Users' hands come near a sampler's moving needle unit, and a hood must cover its top and needle side yet lift off without unplugging anything. From the lead screw's axis on top of the carriage: a tower 54 mm deep, from x = -21 to 23.5, ends in a plate at z = 188 with M3 threads at x = ±12 and four screw heads that reach z = 191; the needle's slider reaches x = 45.5, and the sample line bends over at up to about z = 190 and leaves at the rear, at about x = 27, z = 160; a clear shield of 1.5 mm sheet is fixed to the hood's inside by M3 screws at x = 38, z = 58 and 71, on the rear. A conduit 8.5 mm across rises from x = -29, y = 14 at z = 34, leans out to x = -41, y = 17 near the top and needs support there; the unit travels at 150 mm/s, and 250 are made yearly.

A cap, a long side wall and a hook for the conduit in one piece would need a complicated mould, and 250 a year don't pay for it. I print it in PA12 powder, which is tough enough for knocks.

Walls are 2 mm, with 0.4 mm of play round the tower. The right wall's inner face is at x = 48.5, so with the shield in place the slider still has 1.5 mm. The lid's underside at z = 191.5 clears the line and the screw heads. Two bosses under the lid stand on the tower's plate and take the screws.

Only the needle side reaches down, to z = 47; elsewhere a short skirt closes the top. A narrow strip in front runs almost to the carriage and has a rib behind it, since alone it would be a thin blade. A print of this length can come out 0.5 mm too long, and a strip that ended at z = 0, right on the carriage's edge, would then hold the bosses off the plate. So it ends at z = 1, which still leaves 0.5 mm in such a print.

The conduit's eye has a 10 mm bore and a 7 mm gap. The conduit snaps in sideways, so the hood lifts off with everything connected.

The model, in OpenSCAD:

```openscad
// Hood.

$fn = 96;
eps = 0.01;

CLEAR = 3.4;  // M3
SINK = 6.8;  // for ISO 10642 heads
SADDLE_X = [-39, 23.5];
TOWER_W = 42;
TOWER_D = 54;
TOWER_H = 148;
CASE_H = 34;
TOP_T = 6;
HOOD_SCREW_X = 12;
NEEDLE_X = 38;
HOOD_WALL = 2;
HOOD_PLAY = 0.4;
HOOD_RIGHT = 50.5;
HOOD_TOP = 194;
HOOD_SKIRT = 171;
HOOD_LOW = 47;
HOOD_LID = 2.5;
HOOD_LIP = 0.8;
HOOD_STRIP = [23, 27.5];
HOOD_NOTCH_R = 7;
HOOD_R = 2;
HOOD_STRIP_Z = 1;  // clear of the carriage's edge, so that a long print still stands on its bosses
HOOD_RIB = 6.5;  // behind the strip
HOOD_RIB_Z = [2, 80];
EYE_AT = [-41, 17];
EYE_D = 14;
EYE_BORE = 10;
EYE_T = 4.5;
EYE_GAP = 7;  // the conduit snaps into the eye, and the sample line leaves beside the rear wall, so the hood lifts off freely
HOOD_REAR = 31;
SHIELD_LEFT = 26.5;
SHIELD_SCREW_Z = [58, 71];  // in the rear wall
TOWER_TOP = CASE_H + TOWER_H;

left = -TOWER_W / 2 - HOOD_PLAY;
half = TOWER_D / 2 + HOOD_PLAY;
lid = HOOD_TOP - HOOD_LID;
out_left = left - HOOD_WALL;
out_half = half + HOOD_WALL;

// Drawn in (x, z) at y; it extrudes to the front.
module along(y, depth) {
    translate([0, y, 0])
        rotate([90, 0, 0])
            linear_extrude(depth)
                children();
}

// Drawn in (x, y) at z; it extrudes upward.
module level(z, height) {
    translate([0, 0, z])
        linear_extrude(height)
            children();
}

module rect(u0, u1, v0, v1, r = 0) {
    if (r > 0)
        offset(r = r)
            rect(u0 + r, u1 - r, v0 + r, v1 - r);
    else
        translate([u0, v0])
            square([u1 - u0, v1 - v0]);
}

// A hole down from the origin, with an optional 90 degree countersink.
module hole(d, depth, sink = 0) {
    translate([0, 0, -depth - eps])
        cylinder(d = d, h = depth + 2 * eps);
    if (sink > 0)
        translate([0, 0, -(sink - d) / 2])
            cylinder(d1 = d, d2 = sink + 2 * eps, h = (sink - d) / 2 + eps);
}

module opening() {
    rect(out_left - eps, HOOD_STRIP[0], 0, HOOD_SKIRT);
    hull() {
        rect(HOOD_STRIP[1], HOOD_RIGHT + eps, 0, HOOD_LOW - HOOD_NOTCH_R);
        rect(HOOD_STRIP[1] + HOOD_NOTCH_R, HOOD_RIGHT + eps, 0, HOOD_LOW);
        translate([HOOD_STRIP[1] + HOOD_NOTCH_R, HOOD_LOW - HOOD_NOTCH_R])
            circle(HOOD_NOTCH_R);
    }
}

module walls() {
    difference() {
        level(HOOD_STRIP_Z, lid - HOOD_STRIP_Z + eps)
            difference() {
                rect(out_left, HOOD_RIGHT, -out_half, out_half, HOOD_R);
                rect(left, HOOD_RIGHT - HOOD_WALL, -half, half, 1);
            }
        along(out_half + eps, 2 * out_half + 2 * eps)
            opening();
        along(out_half + eps, HOOD_WALL + 2 * eps)
            rect(out_left - eps, HOOD_REAR, 0, HOOD_SKIRT);
    }
}

module eye() {
    level(HOOD_TOP - EYE_T, EYE_T)
        difference() {
            union() {
                rect(EYE_AT[0], left - HOOD_WALL / 2, EYE_AT[1] - EYE_D / 2, EYE_AT[1] + EYE_D / 2);
                translate(EYE_AT)
                    circle(d = EYE_D);
            }
            translate(EYE_AT) {
                circle(d = EYE_BORE);
                rect(-EYE_GAP / 2, EYE_GAP / 2, -EYE_D, 0);
            }
        }
}

module hood() {
    difference() {
        union() {
            walls();
            level(HOOD_RIB_Z[0], HOOD_RIB_Z[1] - HOOD_RIB_Z[0])
                rect(SADDLE_X[1] + HOOD_PLAY, SHIELD_LEFT - HOOD_PLAY, -half - eps, HOOD_RIB - half);
            level(lid, HOOD_LID)
                rect(out_left - HOOD_LIP, HOOD_RIGHT + HOOD_LIP,
                     -out_half - HOOD_LIP, out_half + HOOD_LIP, HOOD_R + HOOD_LIP);
            eye();
            for (s = [-1, 1])
                translate([s * HOOD_SCREW_X, 0, TOWER_TOP + TOP_T])
                    cylinder(r = 5, h = lid - TOWER_TOP - TOP_T + eps);
        }
        for (s = [-1, 1])
            translate([s * HOOD_SCREW_X, 0, HOOD_TOP])
                hole(CLEAR, HOOD_TOP - TOWER_TOP - TOP_T, sink = SINK);
        for (z = SHIELD_SCREW_Z)
            translate([NEEDLE_X, out_half, z])
                rotate([-90, 0, 0])
                    hole(CLEAR, HOOD_WALL);
    }
}

hood();
```
